- Job: the core of a flat side panel on a cardboard dragon's body. It keeps the panel's two faces apart and makes it look like corrugated board at its open edges.
- Neighbours: two flat faces, each 0.4 mm thick, with 3.2 mm between them. Both have this outline (x to the rear, z up, mm): (2, 53), (-4, 91) R67, (10, 135) R30, (59, 143) R62, (135, 116) R150, (191, 106) R7, (176, 27).
- Behind the panel is a box whose long edges slope down to the rear by 10 degrees. The panel's pattern should line up with it.
- Load: the dragon, up to 1 kg, is lifted between two palms. At a friction of 0.4 each palm presses with 12.3 N.
- Indoors, dry. Two a year.

The core has to hold two thin faces 3.2 mm apart under a palm's pressure, and show waves at the edge. A solid filler would hold the faces but show no flutes.

I use 0.25 mm card, formed hot into waves of 8 mm pitch and 3.2 mm height, then trimmed to the faces' outline. Each face then has a glue line every 8 mm. A palm 50 mm square covers about six crests, or 300 mm of crest, so 12.3 N comes to 0.04 N/mm.

The waves advance along a line that slopes down to the rear by 10 degrees. The crests therefore stand square to the box's long edges, and the open flutes line up with the box. The crests' inner radius is 0.5 mm, with straight flanks between them.

The same piece serves both sides of the body, with its other face outward.

The part in CadQuery (millimetres):

```python
"""Body side fluting, drawn lying flat: the brief's z is y here, and z runs from one face (0) to the other (3.2)."""

from math import asin, atan2, cos, floor, hypot, radians, sin, tan
import cadquery as cq

BOARD, LINER, MEDIUM, FLUTE_PITCH = 4, 0.4, 0.25, 8
CORE = BOARD - 2 * LINER
CORE_CREST = 0.5
REACH = 450  # longer than any piece
LEAN = 10
BODY_SIDE = [(2, 53), (-4, 91, 67), (10, 135, 30), (59, 143, 62), (135, 116, 150), (191, 106, 7), (176, 27)]


def shape(corners):
    """The block inside an outline of lines and arcs, whose first corner is sharp."""
    points = [cq.Vector(*c[:2]) for c in corners]
    sketch = cq.Workplane("XY", origin=(0, 0, -BOARD)).moveTo(*corners[0])
    for k, corner in enumerate(corners[1:], 1):
        p = points[k]
        if len(corner) < 3:
            sketch = sketch.lineTo(p.x, p.y)
            continue
        a, b = (p - points[k - 1]).normalized(), (points[(k + 1) % len(points)] - p).normalized()
        half = a.getAngle(b) / 2
        run, rise = corner[2] * tan(half), corner[2] * (1 / cos(half) - 1)
        start, middle, end = p - a * run, p + (b - a).normalized() * rise, p + b * run
        sketch = sketch.lineTo(start.x, start.y).threePointArc((middle.x, middle.y), (end.x, end.y))
    return sketch.close().extrude(3 * BOARD)


def bends(start, flanks, offset, crest=CORE_CREST):
    """Start, middle and end of each trough and crest, on a line at an offset above the middle of the medium."""
    radius = crest + MEDIUM / 2
    run, rise = FLUTE_PITCH / 2, CORE - 2 * (crest + MEDIUM)
    slope = atan2(rise, run) + asin(2 * radius / hypot(run, rise))
    rows = []
    for k in range(flanks + 1):
        side = 1 if k % 2 else -1
        x, z = start + k * run, CORE / 2 + side * rise / 2
        r = radius + side * offset
        dx, dz = r * sin(slope), side * r * cos(slope)
        rows.append(((x - dx, z + dz), (x, z + side * r), (x + dx, z + dz)))
    return rows


def flat_flutes(outline, turn=0, troughs=0):
    """Flat fluting, wide enough for an outline; the waves run at the angle turn, with a trough at the distance troughs."""
    box = outline.rotate((0, 0, 0), (0, 0, 1), -turn).val().BoundingBox()
    start = troughs + FLUTE_PITCH * (floor((box.xmin - troughs) / FLUTE_PITCH) - 1)
    flanks = int((box.xmax - start) / (FLUTE_PITCH / 2)) + 3
    under = bends(start, flanks, -MEDIUM / 2)
    over = bends(start, flanks, MEDIUM / 2)

    wave = cq.Workplane("XZ", origin=(0, REACH, 0)).moveTo(*under[0][2])
    for a, b, c in under[1:-1]:
        wave = wave.lineTo(*a).threePointArc(b, c)
    wave = wave.lineTo(*under[-1][0]).lineTo(*over[-1][0])
    for a, b, c in over[-2:0:-1]:
        wave = wave.lineTo(*c).threePointArc(b, a)
    wave = wave.lineTo(*over[0][2]).close()
    return wave.extrude(2 * REACH).rotate((0, 0, 0), (0, 0, 1), turn)


outline = shape(BODY_SIDE)
turn = -LEAN
troughs = 0

result = flat_flutes(outline, turn, troughs).intersect(outline)
```
